- A toothed belt, 305 mm long, runs round two equal 20-tooth pulleys 100 mm apart in a robot's wrist. It is 5 mm too long, and a roller on its back takes that up.
- This part carries the roller and sets the belt's tension, by hand, with a spanner from above.
- Roller: ball bearing 10 x 30 x 9. It stands on a spacer 10.2 x 15 x 3, which stands on the wrist's flat face.
- One M4 thread in that face holds everything. The roller's centre must be able to move 2 mm to any side of it.
- Tightening the screw must not pinch the roller.
- A cover leaves 22 mm above the face, screw head included.
- Belt pull 35 N, oil mist.
- 300 a year, one in each robot.

Turning an eccentric is the simplest way to shift a roller with one screw. The bush is a 10 mm shank with its 4.2 mm hole drilled 2 mm off centre, so half a turn moves the roller by 4 mm and the screw then locks it.

The shank is 12.3 mm long for a stack of 12 mm. It stands on the wrist's face itself, so the screw clamps the bush and leaves 0.3 mm of play over the roller. Above it a 15 mm head, 6 mm high, keeps the roller on and has flats for a 13 mm spanner. With a low screw head the whole is about 20.5 mm high, under the 22 mm allowed.

The offset hole leaves the shank's thinnest wall at 5 - 2 - 2.1 = 0.9 mm. In C45 that is enough for a 35 N belt. It is turned on the bar, the flats are milled and the hole is drilled in a jig; blackening holds off rust.

CAD program (CadQuery, mm):

```python
"""Upper idler bush, drawn upside down: z = 0 is the top of its head, and the shank's end at z = 18.3 stands on the wrist's face."""

import cadquery as cq

B6200 = (10, 30, 9)
FORK_TOP = 48
UPPER_BELT_Z = 55.5
IDLER_THROW, IDLER_FOOT_D, IDLER_FLATS, IDLER_HEAD = 2, 15, 13, 6  # a quarter turn either way from the middle gives or takes about 1.3 mm of belt
IDLER_SPACER = UPPER_BELT_Z - FORK_TOP - B6200[2] / 2
UPPER_BUSH = (IDLER_HEAD, B6200[2] + IDLER_SPACER + 0.3)


def idler_bush(flats, shank_l, edge=0.3):
    return (
        cq.Workplane("XY")
        .circle(IDLER_FOOT_D / 2)
        .extrude(flats)
        .faces("<Z or >Z")
        .edges()
        .chamfer(edge)
        # flats for a spanner
        .intersect(cq.Workplane("XY").box(2 * IDLER_FOOT_D, IDLER_FLATS, 3 * flats))
        .faces(">Z")
        .workplane(origin=(0, 0, 0))
        .circle(B6200[0] / 2)
        .extrude(shank_l)
        .faces(">Z")
        .edges()
        .chamfer(edge)
        # Off centre, so that turning the bush presses the roller on the belt.
        .faces(">Z")
        .workplane(origin=(IDLER_THROW, 0, 0))
        .hole(4.2)
    )


result = idler_bush(*UPPER_BUSH)
```
